The forearm of a robot joins the elbow's roll drive to the wrist's pitch drive. Datum is the elbow point, z along the forearm, x to the side. At the elbow end a flange 86 mm across, with eight M4 threads on a 77 mm circle, faces along z at 169 mm; its 96 mm drive reaches 27 mm back from there. The wrist axis lies along x at z = 480. Its flange, 70 mm across with eight M3 threads on a 62 mm circle, faces along x at 96 mm, and its 76 mm drive reaches 21 mm back. Each flange is the rim of a torque sensor, 68 and 55 mm inside, and the forearm may touch only that rim. The threads stand in four pairs, 11° to each side of the diagonals, with a 3 mm dowel in the middle of one pair. The forearm ends at z = 142 and at x = 75. There, 0.6 mm off its end face, a ring round each drive carries a lip seal that rubs on the face; the wrist's ring also has a zero scale, read against a dot on the forearm. Within 165 mm of the wrist axis, the turning tool head sweeps out to x = 66.

Wires pass inside, and the screws are driven from the side away from each drive. Peak moment is 114 N m. Coolant splashes; 1,000 a year.

The arm has to start on the centre line and end beside it, hollow all the way. That is a cored sand casting in A356, heat-treated, milled at the ends and painted, with the milled faces left bare for the seals and the pilots. A welded tube would need a bent transition and two machined cups.

It begins as a short barrel round the elbow drive, swings out past the tool head's sweep, and ends in a barrel across the wrist axis. The wall is 4 mm, for the metal to run. Where the limb is about 60 × 69 mm, 114 N m gives about 114,000 / 11,000 = 10 MPa, so strength doesn't set the wall. The cut-out barrel is still to be tested.

Each seat has a 5 mm pilot for the flange and a 5 mm thick ring for the screws. Opposite each seat is a round opening for the hex key, with a 2 mm recess for a sealed cap; the one at the elbow end slants 17°. The elbow mouth is thicker where the arm swings out, so the mould gets chills there.

CAD program (CadQuery, mm):

```python
"""Forearm."""

import math
import cadquery as cq

FOREARM = 480
CLEAR = {2: 2.2, 2.5: 2.7, 3: 3.4, 4: 4.5, 5: 5.5, 6: 6.6, 8: 9}
FIT = 0.02
LEAD, LINK_LEAD = 0.4, 1  # lead-in chamfers; the larger one at a link's pilot
LINK_PILOT = 5
DOWEL = (3, 6)
DOWEL_HOLE = 3.5
RIM_ANGLES = [45 + 90 * k + side * 11 for k in range(4) for side in (-1, 1)]
DOWEL_ANGLE = 45
INDEX_DOT = 2


class Drive:
    """A drive's sizes, with the levels of its stack worked out from the gear backward."""

    def __init__(self, ring, flange, gear_r, cup, race, plate, plate_r, rim_screw_r, rim_r, screw, link_flange, face_r):
        self.ring = ring
        self.plate_r = plate_r
        self.rim_screw_r = rim_screw_r
        self.screw = screw
        self.link_flange = link_flange
        self.face_r = face_r
        self.z_out = flange + cup + race
        self.z_plate = self.z_out + plate
        self.seat = self.z_plate - ring  # depth of the sensor's seat in the next link
        self.mouth_r, self.window_r = gear_r + 0.5, rim_r + 0.8


MEDIUM = Drive(ring=15, flange=5, gear_r=48, cup=17, race=12,
               plate=8, plate_r=43, rim_screw_r=38.5, rim_r=34, screw=(4, 12), link_flange=5, face_r=42.5)
SMALL = Drive(ring=13, flange=5, gear_r=38, cup=14, race=9,
              plate=6, plate_r=35, rim_screw_r=31, rim_r=27.5, screw=(3, 10), link_flange=5, face_r=34.5)
WALL = 4
PAD = 1.5
BACK_FACE = 3
GASKET_WIDTH = 3
ELBOW_LEG = 127
WRIST_BARREL, WRIST_BARREL_R = 62, 41.5
HATCH_WALL = 7
LUG_R = 5
CAP_SINK, CAP_PLAY = 2, 0.25  # a recess in the link holds each cap and its gasket


class Cap:
    def __init__(self, r, seat_r, screw_r):
        self.r = r
        self.seat_r = seat_r
        self.screw_r = screw_r


FOREARM_CAP = Cap(r=51.5, seat_r=51.75, screw_r=36)
WRIST_CAP = Cap(r=38, seat_r=40.5, screw_r=26)


class LinkHub:
    def __init__(self, drive, barrel, r, cap, length, end_r, along, toward):
        x = barrel + drive.ring
        self.drive = drive
        self.cap = cap
        self.r = r
        self.length = length
        self.end_r = end_r
        self.mouth = cq.Plane((x, 0, along), toward, (1, 0, 0))
        self.hatch = cq.Plane((x + length, 0, along), toward, (1, 0, 0))


def oval(z, x0, x1, depth, fullness, lean=0):
    return (z, lean, x0, 0.45 * (x1 - x0), depth, fullness, x1, 0.45 * (x1 - x0), depth, fullness)


WRIST_HUB = LinkHub(SMALL, WRIST_BARREL, WRIST_BARREL_R, WRIST_CAP, 49, 40, FOREARM, (0, 0, -1))
HUB_BLEND = 15
WRIST_DOT = (WRIST_BARREL + SMALL.ring + 4, WRIST_BARREL_R, FOREARM)
FOREARM_MOUTH = cq.Plane((0, 0, ELBOW_LEG + MEDIUM.ring), (1, 0, 0), (0, 0, 1))
HATCH_SLANT = 17
SLANT_COS, SLANT_SIN = math.cos(math.radians(HATCH_SLANT)), math.sin(math.radians(HATCH_SLANT))
FOREARM_HATCH = cq.Plane((-4, 0, 209), (SLANT_COS, 0, SLANT_SIN), (-SLANT_SIN, 0, SLANT_COS))
FOREARM_ROWS = ((ELBOW_LEG + MEDIUM.ring, 0, -52, 50, 52, 0.55, 52, 50, 52, 0.55), (159, 0.07, -55, 54, 55, 0.55, 73, 46, 52, 0.57),
                (178, 0.18, -58, 55, 56, 0.55, 96, 40, 47, 0.62), (196, 0.28, -60, 55, 56, 0.55, 109, 34, 44, 0.66),
                (208, 0.31, -60, 55, 56, 0.55, 115, 31, 42, 0.68), (215, 0.32, -53, 50, 53, 0.55, 118, 30, 41, 0.69),
                (217, 0.34, -5, 42, 47, 0.55, 119.5, 29.5, 40.6, 0.69), (221, 0.34, 40, 32, 41, 0.6, 121, 29, 40, 0.7),
                (238, 0.3, 51, 30, 39, 0.65, 125, 28, 38.5, 0.7), oval(266, 61, 128, 37, 0.72, 0.22), oval(308, 70, 130, 34.5, 0.74, 0.12),
                oval(360, 76, 130, 32.5, 0.75, 0.03), oval(420, 77, 129, 31, 0.75), oval(FOREARM, 76, 125, 33, 0.75))


def polar(r, angle, z=0):
    return (r * math.cos(math.radians(angle)), r * math.sin(math.radians(angle)), z)


def placed(body, plane):
    return cq.Workplane(obj=body.val().moved(cq.Location(plane)))


def on_surface(body, edge):
    x, y, z = edge.positionAt(0.4).toTuple()
    return body.val().Shells()[0].distance(cq.Vertex.makeVertex(x, y, z)) < 0.001


def link_section(row, wall):
    z, lean, x0, a0, b0, k0, x1, a1, b1, k1 = row
    p, q, dip = x0 + a0, x1 - a1, lean * wall / 20
    a0, b0, a1, b1 = a0 - 1.15 * wall, b0 - wall, a1 - 1.15 * wall, b1 - wall
    half = [[(p - a0, 0), (p - a0, k0 * b0), (p - k0 * a0, b0), (p, b0)],
            [(p, b0), ((2 * p + q) / 3, b0), ((p + 2 * q) / 3, b1), (q, b1)],
            [(q, b1), (q + k1 * a1, b1), (q + a1, k1 * b1), (q + a1, 0)]]
    whole = half + [[(x, -y) for x, y in curve[::-1]] for curve in half[::-1]]
    return cq.Wire.assembleEdges(
        [cq.Edge.makeBezier([cq.Vector(x, y, z + lean * x - dip * (x1 - x)) for x, y in curve]) for curve in whole])


def faired(rows, count):
    """Rows at even steps along the cubic spline that has the given rows as its control polygon."""
    mix = lambda a, b, t=0.5: [u + t * (v - u) for u, v in zip(a, b)]
    for _ in range(7):
        rows = [rows[0], *(r for a, b in zip(rows, rows[1:]) for r in (mix(a, b), b))]
        rows = [rows[0], *(mix(b, mix(a, c)) for a, b, c in zip(rows, rows[1:], rows[2:])), rows[-1]]
    return [mix(rows[int(s)], rows[math.ceil(s)], s % 1) for s in (i * (len(rows) - 1) / (count - 1) for i in range(count))]


def limb(rows, wall=0):
    return cq.Workplane(obj=cq.Solid.makeLoft([link_section(row, wall) for row in faired(rows, 4 * len(rows) - 3)]))


def hub_body(h, z0, z1, wall=0):
    """A link's barrel, which narrows in a shallow arc from the joint ring to the cap."""
    arc = [(wall - h.r + (h.r - h.end_r) * (z / h.length) ** 2, z) for z in (z0, (z0 + z1) / 2, z1)]
    hub = (
        cq.Workplane("XZ")
        .moveTo(*arc[0])
        .threePointArc(arc[1], arc[2])
        .lineTo(0, z1)
        .lineTo(0, z0)
        .close()
        .revolve(360, (0, 0), (0, 1))
    )
    return placed(hub, h.mouth)


def scoop(h, sunk=0):
    """What is turned away round a cap, where the link stands higher than the cap's seat."""
    r = h.cap.seat_r
    cone = (
        cq.Workplane("XZ")
        .polyline([(0, -sunk), (-r, -sunk), (-r - 30, 30 - sunk), (0, 30 - sunk)])
        .close()
        .revolve(360, (0, 0), (0, 1))
    )
    return placed(cone, h.hatch)


def link_body(rows, h):
    body, barrel = limb(rows), hub_body(h, -30, h.length + 30)
    return (
        body.union(barrel)
        .edges()
        .filter(lambda e: on_surface(body, e) and on_surface(barrel, e))
        .fillet(HUB_BLEND)
    )


def link_room(rows, h):
    """The cored hollow, which leaves a cup with a flange for each drive and a wall under each cap"""
    floor = h.drive.seat + h.drive.link_flange + PAD
    cup = cq.Workplane(h.mouth).workplane(offset=floor).circle(h.r + 1.5).extrude(-(floor + 20))
    return (
        limb(rows, WALL)
        .cut(cup)
        .cut(scoop(h, HATCH_WALL))
        .union(hub_body(h, floor, h.length - HATCH_WALL, WALL))
    )


def forearm_room():
    floor = MEDIUM.seat + MEDIUM.link_flange + PAD
    cup = cq.Workplane(FOREARM_MOUTH).workplane(offset=floor).circle(150).extrude(-(floor + 20))
    above_hatch = cq.Workplane(FOREARM_HATCH).workplane(offset=-HATCH_WALL).circle(FOREARM_CAP.r + 6).extrude(45)
    return link_room(FOREARM_ROWS, WRIST_HUB).cut(cup).cut(above_hatch)


def drive_seat(s, mouth):
    """A link's bore round the gear, the pilot and face for the torque sensor's rim, its eight screws and its dowel"""
    bore, pilot, top = s.mouth_r, s.seat - LINK_PILOT, s.seat + s.link_flange
    seat = (
        cq.Workplane("XZ")
        .polyline([(0, -1), (bore + LEAD, -1), (bore + LEAD, 0), (bore, LEAD), (bore, pilot),
                   (s.plate_r + LINK_LEAD, pilot), (s.plate_r, pilot + LINK_LEAD), (s.plate_r, s.seat),
                   (s.window_r, s.seat), (s.window_r, top), (s.face_r, top), (s.face_r, top + BACK_FACE), (0, top + BACK_FACE)])
        .close()
        .revolve(360, (0, 0), (0, 1))
    )
    screws = (
        cq.Workplane("XY")
        .workplane(offset=s.seat)
        .pushPoints([polar(s.rim_screw_r, a) for a in RIM_ANGLES])
        .circle(CLEAR[s.screw[0]] / 2)
        .extrude(s.link_flange)
    )
    # Blind dowel hole, drilled 1 deeper.
    dowel_r, drill_r = (DOWEL[0] + FIT) / 2, (DOWEL[0] - 0.2) / 2
    dowel = (
        cq.Workplane("XZ")
        .polyline([(0, 0), (DOWEL[0] / 2 + LEAD, 0), (dowel_r, LEAD - FIT / 2), (dowel_r, DOWEL_HOLE),
                   (drill_r, DOWEL_HOLE), (drill_r, DOWEL_HOLE + 1), (0, DOWEL_HOLE + 1)])
        .close()
        .revolve(360, (0, 0), (0, 1))
        .translate(polar(s.rim_screw_r, DOWEL_ANGLE, s.seat))
    )
    return placed(seat.union(screws).union(dowel), mouth)


def hatch_opening(c):
    depth = HATCH_WALL + 1
    lugs = (
        cq.Workplane("XY")
        .pushPoints([(0, c.screw_r + 10), (0, -c.screw_r - 10)])
        .slot2D(20 + 2 * LUG_R, 2 * LUG_R, 90)
        .extrude(-depth)
    )
    return (
        cq.Workplane("XY")
        .circle(c.r - GASKET_WIDTH)
        .extrude(-depth)
        .cut(lugs)
        .edges("|Z")
        .filter(lambda e: abs(e.Center().y) > c.screw_r + 1)
        .fillet(4.5)
    )


def hatch(c, seat):
    """The recess for a cap, and the opening through which the link is screwed to its drive"""
    recess = cq.Workplane("XY").circle(c.r + CAP_PLAY).extrude(-CAP_SINK)
    screws = (
        cq.Workplane("XY")
        .pushPoints([(0, c.screw_r), (0, -c.screw_r)])
        .circle(3 / 2)
        .extrude(-(HATCH_WALL + 1))
    )
    return placed(recess.union(hatch_opening(c)).union(screws), seat)


arm = link_body(FOREARM_ROWS, WRIST_HUB).cut(forearm_room())

# wrist hub
arm = (
    arm.cut(cq.Workplane(WRIST_HUB.mouth).circle(WRIST_HUB.r + 25).extrude(-40))
    .cut(scoop(WRIST_HUB))
    .cut(drive_seat(SMALL, WRIST_HUB.mouth))
    .cut(hatch(WRIST_CAP, WRIST_HUB.hatch))
)

# elbow end
arm = (
    arm.cut(drive_seat(MEDIUM, FOREARM_MOUTH))
    .cut(cq.Workplane(FOREARM_HATCH).circle(FOREARM_CAP.seat_r).extrude(45))
    .cut(hatch(FOREARM_CAP, FOREARM_HATCH))
)

# A mark made with a 90 degree spot drill, INDEX_DOT across at the surface.
dot = cq.Solid.makeCone(0, INDEX_DOT, INDEX_DOT, cq.Vector(*WRIST_DOT) - cq.Vector(0, INDEX_DOT / 2, 0), cq.Vector(0, 1, 0))

result = arm.cut(dot)
```
